The row table's side walls are 4 mm sheet, and a pusher chain bends them. I want a stiffener for the inside of each wall; it should also close two spare holes there.

Datum: the wall's inner face, midway between the two lower chain wheels, at their axis height. The wheels sit 552 mm to either side and are 91 mm across. The chain runs 40 mm off the wall and draws them together with up to 1 kN. Its near side is 33 mm from the wall. A chain ledge lies below, its top at −51 mm, held by screws at 0 and ±390 mm along. The spare holes are 21 mm across, at −312 and +188 mm along and 14 mm up. The air is damp. Two per machine make 80 a year.

The pull of 1 kN, 40 mm off the sheet, is a moment of 40 N m. Over a band 108 mm high, the 4 mm wall alone would see 139 N/mm² and bow visibly.

I add a flat plate of 6 mm S235, laser-cut and zinc-plated. Bending stiffness goes with the cube of thickness, so the plate alone takes 216 parts to the wall's 64, or 31 N m. That is 48 N/mm² in the plate. It is strong enough, but not stiff enough: by the same band, with 2520 mm⁴ for wall and plate together, they would still bow 40 000 × 940² / (8 × 210 000 × 2520) = 8 mm over the plate's length.

It is 940 mm long, which leaves about 37 mm to each chain wheel, and it reaches from −46 to +62 mm in height. So it clears the ledge by 5 mm and covers both spare holes. Six M6 threads go right through it, in two rows at 0 and ±390 mm, in line with the ledge's screws. The screws come from outside.

So the plate has a rib: a flat bar of 20 × 6 mm in S235, 930 mm long, welded on edge along its top on the chain's side, before zinc-plating. That raises the 2520 mm⁴ to about 23 600 and brings the bow down to 0.9 mm, with about 36 N/mm² at the bar's free edge. The bar lies 5 mm in from the plate's top and ends, which leaves room for a 3 mm fillet all round; this keeps the plating bath, and later the damp, out of the joint. Such long welds on one face draw the plate hollow, and the thin wall would follow it; so it is pressed straight after welding, and only then are the six threads drilled and tapped. The bar stands 26 mm off the wall, which leaves 7 mm to the chain's near side.

The model, in CadQuery, has plate and bar as one solid:

```python
"""Wall liner. It lies on the wall's inner face, x = 0; y runs along the wall from the brief's datum, and z is the height above the floor, with the datum at z = 1018."""

import cadquery as cq

WALL_FRONT = -30
WALL_REAR = 1235
MID_Y = (WALL_FRONT + WALL_REAR) / 2
TRACK_BOLTS = [MID_Y + 390 * k for k in (-1, 0, 1)]
LINER_T = 6
LINER_RIB = 20  # how far the rib stands off the plate, toward the chain
LINER_BOLTS = (1000, 1040)


def make_wall_liner():
    plate = (
        cq.Workplane("YZ")
        .center(0, (972 + 1080) / 2)
        .rect(940, 1080 - 972)
        .extrude(LINER_T)
        .edges("|X")
        .fillet(5)
    )
    # a flat bar, welded all round before zinc-plating
    rib = (
        cq.Workplane("YZ", origin=(LINER_T, 0, 0))
        .center(0, (1069 + 1075) / 2)
        .rect(930, 1075 - 1069)
        .extrude(LINER_RIB)
    )
    holes = (
        cq.Workplane("YZ")
        .pushPoints([(y - TRACK_BOLTS[1], z) for y in TRACK_BOLTS for z in LINER_BOLTS])
        .circle(6 / 2)
        .extrude(LINER_T)
    )
    return plate.union(rib).cut(holes)


result = make_wall_liner()
```
